A tabletop robot turns on a bearing that is carried by a steel plate under its base. Four of these pieces take the plate's load up into the base, and line up its layers during assembly.

Heights count from the base disc's top face:

- the disc is nominally 3 mm thick, but anything from 2.85 to 3.15 mm with the sheet, and has a 6.3 mm hole for each piece;
- the steel plate lies against the disc's underside, is 2 mm thick, and has a 3.7 mm hole on the same centre;
- above the disc lie acrylic rings with 8.3 mm holes, nominally 12 mm high together, but as little as 11.4 mm with thin sheet;
- a closed dial lies on the rings and must stay flat;
- the plate pulls down with up to 25 N on one piece;
- the plate must come off for repair, from below.

Forty are needed a year.

The plate hangs from this piece, so it needs a shoulder on the disc and a thread that survives repairs. Turned aluminium gives both in one chucking, with little work for forty pieces.

The body is 8 mm across and the nose 6 mm, which leaves a shoulder of about 19 mm² on the acrylic. At 25 N that is 1.3 MPa. The nose is 3.2 mm long, within 0.05 mm, so even the shortest reaches through the thickest disc and seats the plate on metal. A nose of 3 mm, as thick as the nominal disc, is too short: on a 3.15 mm disc it ends 0.15 mm short of the plate, and the screw squeezes the acrylic. With the longer nose the plate hangs up to 0.4 mm below a thin disc, carried by the four pieces alone.

The body stands 11 mm high. With the thinnest rings it is still 0.4 mm below the dial. An M3 thread, 7.5 mm deep in a 9 mm hole, comes in from the nose and runs up into the thicker body. Both ends are chamfered 0.4 mm to enter their holes. A round stud would turn with its screw, so it is set in epoxy.

CAD program (build123d, mm):

```python
"""Base stud. It lines up the rings and stands on the base disc by its shoulder; the base plate is screwed to its nose, metal to metal."""

from build123d import *

SHEET = 3  # the base disc's black acrylic, continuous cast: its thickness holds within 5 %
M3_THREAD, M3_DRILL = 7.5, 9  # depths of a blind tapped hole
EDGE = 0.4
STUD_D = 8
STUD_NOSE_D = 6
STUD_NOSE_LEN = 1.05 * SHEET + 0.05  # 3.2, within 0.05: never shorter than the thickest disc
STUD_HIGH = 11
UP = (Align.CENTER, Align.CENTER, Align.MIN)
DOWN = (Align.CENTER, Align.CENTER, Align.MAX)


def blind_hole(d, core, thread=M3_THREAD, drill=M3_DRILL):
    """What a drill and a tap take out, down from the origin."""
    return Solid.make_cylinder(d / 2, thread, Plane.YX) + Solid.make_cylinder(core / 2, drill, Plane.YX)


with BuildPart() as stud:
    Cylinder(STUD_D / 2, STUD_HIGH, align=UP)
    Cylinder(STUD_NOSE_D / 2, STUD_NOSE_LEN, align=DOWN)
    chamfer(stud.edges().group_by(Axis.Z)[0] + stud.edges().group_by(Axis.Z)[-1], EDGE)
    with Locations(Location((0, 0, -STUD_NOSE_LEN), (180, 0, 0))):
        add(blind_hole(3, 2.5), mode=Mode.SUBTRACT)

result = stud.part
```
